Shaft of an oil-filled, direct-drive underwater thruster. Distances run from the propeller's mid-plane toward the tail.

- Propeller hub: 20 mm bore, 50 long, centred on 0, with a 6 × 6 × 28 key. An M8 screw clamps it from the nose.
- Face seal: 25 mm bore, between 45 and about 79. A 25 mm circlip backs it. The circlip also holds the bearings at 80 and carries the ahead thrust, which pushes the shaft toward the tail.
- Two 7205 bearings (25 mm bore) fill 80 to 110 and take the thrust.
- Rotor: 32 mm bore, 132 to 212, slid on from the tail and bonded.
- 6204 bearing (20 mm bore): 250 to 264.
- A 6 × 3 mm magnet faces the encoder at 270.
- Torque 29 N·m, 50 at peak; 1,200 rpm; thrust about 900 N.
- Sea water ahead of the seal, oil behind it.
- Seven a year.

The nose turns in sea water, so the shaft is 316 stainless. It is a row of diameters on one axis, turned from bar in two chuckings, with a milled keyseat.

The steps follow the order of assembly. A 37 mm collar stops the rotor coming from the tail. A 31 mm shoulder just ahead of it seats the thrust bearings, which come from the nose. The circlip holds them there, and ahead thrust passes through its groove: 900 N on a ledge of 43 mm² is 21 MPa, about a tenth of what 316 yields at. Bearing seats are 0.01 mm over size for a light press. The rotor's seat is 0.03 under, which leaves room for the adhesive.

The keyed end is the weakest place. Counting only the 16.5 mm left beside the keyseat, 50 N·m gives 57 MPa in shear, about half of what 316 bears.

The nose ends 3 mm inside the hub, so the M8 screw clamps the propeller and not the shaft's end. The magnet sits in a 6.1 mm pocket in the tail.

CAD program (FreeCAD, mm):

```python
"""Thruster shaft. z = 0 is the propeller's mid-plane and the nose points to +z, so distances toward the tail are negative here."""

import FreeCAD as App
import Part
from FreeCAD import Vector

PITCH = {3: 0.5, 4: 0.7, 5: 0.8, 6: 1, 8: 1.25, 10: 1.5, 12: 1.75, 16: 2, 24: 3, 27: 3, 36: 4}
LEAD_IN = 0.5
BEARING_FIT = 0.01
PROP_HUB_L = 50
STACK = 80
STACK_REAR = -212
PROP_SHAFT, MAIN_SHAFT, ROTOR_SEAT, TAIL_SHAFT = 20, 25, 32, 20
MAIN_BEARING, TAIL_BEARING = (25, 52, 15), (20, 47, 14)  # 7205 and 6204
MAIN_BEARING_Z = -110
TAIL_BEARING_Z = -264
SHAFT_END = -270
PROP_KEY = (6, 28)  # DIN 6885 A
UP = Vector(0, 0, 1)
DOWN = Vector(0, 0, -1)


def eased(outline):
    """A turned outline (radius, z) with a lead-in chamfer on each outside square corner."""
    corners = [Vector(r, 0, z) for r, z in outline]
    points = []
    for before, corner, after in zip([corners[-1], *corners], corners, [*corners[1:], corners[0]]):
        into, onward = corner - before, after - corner
        if corner.x > 0 and into.x * onward.z - into.z * onward.x > 0:
            into.normalize()
            onward.normalize()
            points += [corner - into * LEAD_IN, corner + onward * LEAD_IN]
        else:
            points.append(corner)
    return points


def turn(outline):
    """Revolves an outline (radius, z) about z."""
    points = eased(outline)
    section = Part.Face(Part.makePolygon([*points, points[0]]))
    return section.revolve(Vector(0, 0, 0), UP, 360)


def stepped(start, steps):
    """The outline of a solid shaft, from its steps (diameter, where it ends)."""
    starts = [start, *(end for _, end in steps)]
    return [(0, start), *((d / 2, z) for (d, end), begin in zip(steps, starts) for z in (begin, end)), (0, starts[-1])]


def drill(shape, z, diameter, depth, way=UP):
    """Drills on the axis into the end face at z that faces way."""
    return shape.cut(Part.makeCylinder(diameter / 2, depth, Vector(0, 0, z), way * -1))


def tap(shape, z, size, depth):
    """Blind tapped hole; the tap drill goes three pitches deeper."""
    shape = drill(shape, z, size, depth)
    return drill(shape, z, size - PITCH[size], depth + 3 * PITCH[size])


CIRCLIP = {25: (23.9, 1.2, 1.3), 50: (47, 2, 2.15)}  # DIN 471: groove, ring, groove width
MAIN_BEARING_END = MAIN_BEARING_Z + 2 * MAIN_BEARING[2]
SHAFT_NOSE = PROP_HUB_L / 2 - 3
SHAFT_STEPS = (  # from the tail: diameter, and where it ends
    (TAIL_SHAFT + BEARING_FIT, TAIL_BEARING_Z + TAIL_BEARING[2]), (26, STACK_REAR - 2), (ROTOR_SEAT - 0.03, STACK_REAR + STACK), (37, -122), (31, MAIN_BEARING_Z),
    (MAIN_SHAFT + BEARING_FIT, -PROP_HUB_L / 2), (PROP_SHAFT - 0.02, SHAFT_NOSE))
KEY_SEAT = PROP_SHAFT / 2 - 3.5

shaft = turn(stepped(SHAFT_END, SHAFT_STEPS))

# circlip groove
groove_d, _, groove_w = CIRCLIP[25]
groove_at = Vector(0, 0, MAIN_BEARING_END)
groove = Part.makeCylinder(MAIN_SHAFT / 2 + 1, groove_w, groove_at).cut(Part.makeCylinder(groove_d / 2, groove_w, groove_at))
shaft = shaft.cut(groove)

shaft = tap(shaft, SHAFT_NOSE, 8, 16)
shaft = drill(shaft, SHAFT_END, 6.1, 3, DOWN)  # the encoder's magnet, 1.8 from its chip

# propeller key seat
r = PROP_KEY[0] / 2
c = PROP_KEY[1] / 2 - r
slot = Part.Wire([
    Part.LineSegment(Vector(KEY_SEAT, r, -c), Vector(KEY_SEAT, r, c)).toShape(),
    Part.Arc(Vector(KEY_SEAT, r, c), Vector(KEY_SEAT, 0, c + r), Vector(KEY_SEAT, -r, c)).toShape(),
    Part.LineSegment(Vector(KEY_SEAT, -r, c), Vector(KEY_SEAT, -r, -c)).toShape(),
    Part.Arc(Vector(KEY_SEAT, -r, -c), Vector(KEY_SEAT, 0, -c - r), Vector(KEY_SEAT, r, -c)).toShape(),
])
shaft = shaft.cut(Part.Face(slot).extrude(Vector(PROP_KEY[0], 0, 0)))

result = shaft
Part.show(result)
```
